Cover for the terminal box on top of an industrial motor, opened by dealers with a plain screwdriver. The box's rim is 88 x 96 mm with 6 mm corners, 3 mm wide along the long sides and 5 mm at the ends, and a flat gasket lies on it. From the middle of the rim, M5 threads are at (±37.5, ±41). They are blind, in corner bosses that reach in to x = ±32.5 and y = ±36, and the gasket covers these too, round each screw. The screws have heads 8.5 across and 3.3 high, on spring washers 9.2 across and 1.2 thick. They should end about level with the top, so that nothing catches on them. The terminals inside stay below the rim. Coolant drips and sprays on it (IP54). It may be 20 mm high at most and overhang the rim by up to 3 mm. 2,000 a year.

The lid must stay flat enough to press a gasket all round, yet sink its screw heads. Die cast in A380, it is 7.5 mm high: enough for seats 4.4 deep, which take washer and head to within 0.1 mm of level, with 3.1 mm of metal under them. Inside the rim and between the screw corners the underside is hollowed to a 3 mm top, which saves metal. At 90 x 98 it overhangs the rim by 1 mm on each side. Drips cling across so short a ledge and wet the joint, so it is the gasket that keeps them out. The sides lean 2 degrees for the die. The seats are 11.5 across, wide enough for the washers, and the screw holes are cored with taper down to about 5.5, so they come finished from the die.

CAD program (build123d, mm):

```python
"""Lid."""

from build123d import *

CLEAR = {3: 3.4, 4: 4.5, 5: 5.5, 6: 6.6}
BOX_R = 6
LID_SIZE, LID_H, LID_WALL, LID_RIM = (90, 98), 7.5, 3, 4.5
LID_SCREW, LID_SCREWS, LID_SINK_D, LID_SINK, LID_BOSS_D = 5, (75, 82), 11.5, 4.4, 10


def sharp_corners(sketch):
    """The vertices of a sketch at which its outline kinks."""
    found = []
    for v in sketch.vertices():
        ways = [e.tangent_at(t) for e in sketch.edges() for t in (0, 1) if (e.position_at(t) - Vector(v)).length < 1e-4]
        if len(ways) == 2 and abs(ways[0].dot(ways[1])) < 0.9995:
            found.append(v)
    return found


def drafted(outline, z, depth, angle, edge_r=0):
    """An outline at z, drawn out by depth (+ or -) and narrowing by angle, with its far edge rounded."""
    with BuildPart() as prism:
        with BuildSketch(Plane.XY.offset(z)):
            add(outline)
        extrude(amount=depth)
        draft([f for f in prism.faces() if abs(f.normal_at().Z) < 0.5], Plane((0, 0, z), z_dir=(0, 0, depth)), angle)
        if edge_r:
            fillet(prism.edges().group_by(Axis.Z)[-1 if depth > 0 else 0], edge_r)
    return prism.part


def cored(d, z, depth, angle, floor_r=0):
    """What a core pin leaves, from its mouth at z toward -z."""
    with BuildSketch() as mouth:
        Circle(d / 2)
    return drafted(mouth.sketch, z, -depth, angle, floor_r)


def box_room_outline(width, length, grow, boss_r, blend):
    """A room with a boss in each corner for a screw of the lid."""
    with BuildSketch() as room:
        Rectangle(width, length)
        with GridLocations(LID_SCREWS[0] + LID_BOSS_D, LID_SCREWS[1] + LID_BOSS_D, 2, 2):
            RectangleRounded(2 * (LID_BOSS_D + grow), 2 * (LID_BOSS_D + grow), boss_r, mode=Mode.SUBTRACT)
        fillet(sharp_corners(room), blend)
    return room.sketch


hollow = box_room_outline(LID_SIZE[0] - 2 * LID_RIM, LID_SIZE[1] - 2 * LID_RIM - 2, 2.5, LID_SINK_D / 2 + 1, 2)
with BuildPart() as lid:
    with BuildSketch():
        RectangleRounded(*LID_SIZE, BOX_R + 1.5)
    extrude(amount=LID_H, taper=2)
    fillet(lid.edges().group_by(Axis.Z)[-1], 1)
    add(drafted(hollow, 0, LID_H - LID_WALL, 5, 1.2), mode=Mode.SUBTRACT)
    with GridLocations(*LID_SCREWS, 2, 2):
        add(cored(LID_SINK_D, LID_H, LID_SINK, 5, 0.7), mode=Mode.SUBTRACT)
        add(cored(CLEAR[LID_SCREW] + 1.1, LID_H, LID_H, 4), mode=Mode.SUBTRACT)

result = lid.part
```
